Design the grip of a hand stamp that is pressed squarely onto cartons. The user must feel, without looking, which side is the front.

It stands on a flat steel top, 28 mm front to back and 2.5 mm thick. Take the centre of that top as datum. A 4.8 × 38 mm tapping screw comes up through the centre from below. Two pegs, 4 mm across and 1.5 mm high, stand 7.5 mm to the left and right.

The palm pushes down with up to 250 N. When the stamp is rocked, the top of the grip sees 70 N sideways. There is room for 112 mm of height and 70 mm of diameter. Expect dry rooms, inky hands and 10,000 pieces a year.

Beech turned from a dowel gives a warm, strong grip, and paint keeps ink out of the wood. The profile is 92 mm high, with a 62 mm knob for the palm and a neck of about 30 mm for the fingers.

A milled flat on the front of the knob, leaning 5°, tells the hand which way the stamp faces. Its edges are rounded to 1.5 mm.

The grain runs along the axis, so the screw holds in end grain and needs length. The pilot hole is 3.6 mm wide and 38 mm deep; 35.5 mm of screw enters it. Rocking about the edge of the 21 mm flat foot pulls the screw with 70 × 92 / 10.5 = 613 N. Spread over the thread's 535 mm², that is about 1.1 MPa, which is low for beech.

Two sockets, 4.3 mm wide and 2 mm deep, take the pegs and stop the handle from turning.

The model, in CadQuery:

```python
"""Handle."""

import math

import cadquery as cq

PEG_X = 7.5
HANDLE_H = 92
KNOB = [(13.5, 0, 4), (17, 12, 24), (14.5, 27.5, 35), (15.5, 42.5, 22), (31, 58, 20), (31, 88, 12), (14, HANDLE_H, 50)]
FLAT_Y, FLAT_Z, FLAT_LEAN, FLAT_EDGE = 23, 50, 5, 1.5
PILOT_D, PILOT_L, SOCKET_D, SOCKET_L = 3.6, 38, 4.3, 2  # for the screw and the pegs


def knob_profile():
    profile = cq.Sketch().polygon([(0, 0), *[corner[:2] for corner in KNOB], (0, HANDLE_H), (0, 0)])
    for x, z, radius in KNOB:
        profile = profile.vertices(cq.selectors.NearestToPointSelector((x, z, 0))).fillet(radius).reset()
    return profile


lean = math.radians(FLAT_LEAN)
flat = cq.Plane(origin=(0, -FLAT_Y, FLAT_Z), xDir=(1, 0, 0), normal=(0, -math.cos(lean), math.sin(lean)))

handle = cq.Workplane("XZ").placeSketch(knob_profile()).revolve(360, (0, 0, 0), (0, 1, 0))
# the flat tells the hand which way the line reads
handle = handle.cut(cq.Workplane(flat).rect(2 * HANDLE_H, 2 * HANDLE_H).extrude(HANDLE_H))
handle = handle.faces(cq.selectors.ParallelDirSelector(flat.zDir)).edges().fillet(FLAT_EDGE)  # sanded round
handle = handle.faces("<Z").workplane(origin=(0, 0, 0)).hole(PILOT_D, PILOT_L)
handle = (
    handle.faces("<Z")
    .workplane(origin=(0, 0, 0))
    .pushPoints([(-PEG_X, 0), (PEG_X, 0)])
    .hole(SOCKET_D, SOCKET_L)
)

result = handle
```
